A loose plastic cover slides down the pole of a camera cart and has to stop at the right height. Give it something to sit on.

The pole is an upright aluminium tube, 60 × 40 mm outside with 4 mm corner radii. The cover's flat underside must rest 875 mm above the floor. That flat reaches about 50 mm from the pole's axis before it curves down, and its opening is 60.6 × 40.6 mm. The cabinet below ends at 800 mm.

The load is the cover, under 1 kg, and now and then a hand leaning on it with 100 N. The piece stays on the pole for good. Sixty a year.

A level ledge right round the pole is all that is asked. I use a round collar, laser cut from 9.53 mm 6061-T6 plate and welded to the pole, since it never comes off and both are aluminium.

At Ø92 its edge stands 46 mm from the axis, so it stays within the cover's 50 mm flat and does not touch the curve. The ledge is 16 mm wide at the pole's narrow faces, 26 mm at the broad ones and about 11 mm at the corners. The cover's opening is only 0.3 mm larger than the pole on each side, so it cannot slip over the collar.

The opening in the collar is 60.3 × 40.3 mm with 4 mm corners. That leaves 0.15 mm a side to slide it along the tube before welding. The weld goes on the underside only: a bead on top would not fit in the cover's 0.3 mm gap, and would hold the cover above its 875 mm. A hand's 100 N is nothing to a plate this thick.

CAD program (FreeCAD, mm):

```python
"""Cover seat. A collar on the pole, on which the top cover rests. z = 0 is its upper face, 875 above the floor"""

import FreeCAD as App
import Part
from FreeCAD import Vector

BULKHEAD_T = 9.53
POLE_W, POLE_D, POLE_WALL = 60, 40, 3


def oblong(w, h, r, low, high):
    box = Part.makeBox(w, h, high - low, Vector(-w / 2, -h / 2, low))
    corners = [e for e in box.Edges if e.BoundBox.ZLength > (high - low) / 2]
    return box.makeFillet(r, corners)


seat = Part.makeCylinder(92 / 2, BULKHEAD_T, Vector(0, 0, -BULKHEAD_T))
seat = seat.cut(oblong(POLE_W + 0.3, POLE_D + 0.3, POLE_WALL + 1, -BULKHEAD_T, 0))

result = seat
Part.show(result)
```
